- Holds a drone's propeller motor and tilts it ±20° about x inside a ring, which itself tilts ±20° about y.
- Datum: where both axes cross; thrust along +z.
- Motor: base at z -28, 46 across there and 50 from 4 above; its can, also 50, turns from 9 above the base. Four M3 screws on a 25 circle, first at 20°, in metal sleeves 5.5 across. A shaft collar of 8 hangs 3 below. Three 3 mm leads leave at x 17, y -3. Three air vents on a 38 circle, at 65°, 155° and 245°.
- Pivots: 684 bearings (9 x 4), outer faces at x ±39.5.
- Drive: an M3 ball stud, ball centre at y 44 on the y axis, 6 from its seat.
- Room: ring bore 82, with a through pocket 22 wide and out to y 49 for the ball and its link, and stops low in the bore that the cup's lower wall, 59 outside, meets at 22° of tilt about x; a servo's top at z -48.5.
- Load: thrust 84 N and motor torque 2.1 N m, together about 50 N per pivot.
- Outdoors; 40 a year.

The motor should sit low, so that side forces on the propeller have a short lever to the axes. A cup does this: floor under the motor, pivots on the wall. Sintered PA12 makes cup, bosses and vents in one piece, at 40 a year without a mould.

- The bore is 54, which leaves 2 round the turning can. At the floor it narrows to 50.5, still clear of the base, which the four screws locate.
- The wall is 4 round the pivots and 2.5 lower down, 62 and 59 outside.
- Pivot bosses of 17.6 end at x 39.2, inside the ring's 41. Their seats are 9.3, so the bearings are bonded in and the bores stay as printed.
- The floor is 4 thick, with 5.8 mm holes for the bonded sleeves, a 14 mm hole for the collar and a side window for the leads.
- Three 10 mm holes let the motor's air out under its vents.
- A tapered boss takes the ball stud's M3 insert. It leans 2°.

The part in build123d (millimetres):

```python
"""Carrier. The cup that holds the motor, and tilts about x in the ring."""

import math
from collections import namedtuple
from build123d import *

Bearing = namedtuple("Bearing", "bore outside width inner shoulder")
Bush = namedtuple("Bush", "bore d long head_d head_long")
BOND = 0.15  # bond line
SLIP = 0.25  # play between printed faces
LEAD_IN = 0.6
INSERT_M3 = (4, 4)
RING_D = 98
CUP_BEARING = Bearing(4, 9, 4, 5.6, 7.6)  # 684
CUP_D, CUP_LOW_D, CUP_BORE = 62, 59, 54
CUP_TOP, CUP_FLOOR, CUP_BOTTOM = 12, -28, -32
CUP_BEARING_X = 39.5
MOTOR_SLEEVE = Bush(3.2, 5.5, CUP_FLOOR - CUP_BOTTOM, 9, 1)
LEAD_X = 17
LEAD_Y = -3
LEAD_WINDOW = (13, 9)
BALL_Y = 44
BALL_LEAN = 2
BALL_STAND = 6
MOTOR_D = 50
MOTOR_CIRCLE = 25
MOTOR_VENTS = (38, 4, 65)
CUT = Mode.SUBTRACT


def about(middle, size):
    return middle - size / 2, middle + size / 2


def rod(start, end, d, end_d=None):
    """A cylinder, or a cone, from one point to another."""
    way = Vector(end) - Vector(start)
    plane = Plane(start, z_dir=way)
    return Solid.make_cylinder(d / 2, way.length, plane) if end_d is None else Solid.make_cone(d / 2, end_d / 2, way.length, plane)


def bore(mouth, end, d, lead=LEAD_IN):
    """A hole with a lead-in at its mouth."""
    way = Vector(end) - Vector(mouth)
    outline = Wire.make_polygon([(0, 0, 0), (d / 2 + lead, 0, 0), (d / 2, 0, lead), (d / 2, 0, way.length), (0, 0, way.length)])
    return Plane(mouth, z_dir=way) * Solid.revolve(Face(outline), 360, Axis.Z)


def across_x(x):
    """The plane on which a sketch's X is y and its Y is the height."""
    return Plane((x, 0, 0), x_dir=(0, 1, 0), z_dir=(1, 0, 0))


def along_x(face, x0, x1):
    return Solid.extrude(across_x(x0) * face, (x1 - x0, 0, 0))


def polygon(*corners):
    return Face(Wire.make_polygon(corners))


def window(x, y, r):
    """A rectangle between two values each way, with round corners."""
    face = polygon((x[0], y[0]), (x[1], y[0]), (x[1], y[1]), (x[0], y[1]))
    return face.fillet_2d(r, face.vertices())


def on_circle(d, count, first=45):
    return [(d / 2 * math.cos(a), d / 2 * math.sin(a)) for a in (math.radians(first + k * 360 / count) for k in range(count))]


def ball_seat():
    """The plane on which the carrier's ball stud stands. The ball's centre lies on the ring's axis."""
    way = Vector(0, math.cos(math.radians(BALL_LEAN)), math.sin(math.radians(BALL_LEAN)))
    return Plane(Vector(0, BALL_Y, 0) - way * BALL_STAND, x_dir=(1, 0, 0), z_dir=way)


seat = ball_seat()
with BuildPart() as part:
    with BuildSketch(Plane.XZ):
        Polygon((0, CUP_BOTTOM), (CUP_LOW_D / 2 - 4, CUP_BOTTOM), (CUP_LOW_D / 2, CUP_FLOOR + 1), (CUP_LOW_D / 2, -13), (CUP_D / 2, -9),
                (CUP_D / 2, CUP_TOP - 1), (CUP_D / 2 - 1, CUP_TOP), (0, CUP_TOP), align=None)
    revolve(axis=Axis.Z)
    add([rod((s * 20, 0, 0), (s * (CUP_BEARING_X - 0.3), 0, 0), 17.6) for s in (-1, 1)])
    add(rod(seat.origin, seat.origin - seat.z_dir * 10, 9, 14))
    add([bore((0, 0, CUP_TOP), (0, 0, CUP_FLOOR + 2), CUP_BORE), rod((0, 0, CUP_FLOOR + 2), (0, 0, CUP_FLOOR), CUP_BORE, MOTOR_D + 2 * SLIP)], mode=CUT)
    # Seats for two bearings 684, which are bonded in on one mandrel
    add(rod((-RING_D, 0, 0), (RING_D, 0, 0), CUP_BEARING.shoulder), mode=CUT)
    add([bore((s * (CUP_BEARING_X - 0.3), 0, 0), (s * (CUP_BEARING_X - CUP_BEARING.width), 0, 0), CUP_BEARING.outside + 2 * BOND, 0.4) for s in (-1, 1)], mode=CUT)
    add(rod(seat.origin, seat.origin - seat.z_dir * 7, INSERT_M3[0]), mode=CUT)
    # The floor: sleeves for the motor's four M3 on a 25 circle, its shaft's collar, and a window for its leads and their plugs
    add([bore((x, y, CUP_BOTTOM), (x, y, CUP_FLOOR), MOTOR_SLEEVE.d + 2 * BOND, 0.3) for x, y in on_circle(MOTOR_CIRCLE, 4, 20)], mode=CUT)
    add(rod((0, 0, CUP_BOTTOM), (0, 0, CUP_FLOOR), 14), mode=CUT)
    add(along_x(window(about(LEAD_Y, LEAD_WINDOW[0]), (CUP_BOTTOM - 5, CUP_FLOOR + LEAD_WINDOW[1]), 3), LEAD_X, CUP_D), mode=CUT)
    # The air that enters the motor's bell leaves under the three vents of its base
    add([rod((x, y, CUP_BOTTOM), (x, y, CUP_FLOOR), 10) for x, y in on_circle(*MOTOR_VENTS)[:3]], mode=CUT)

result = part.part
```
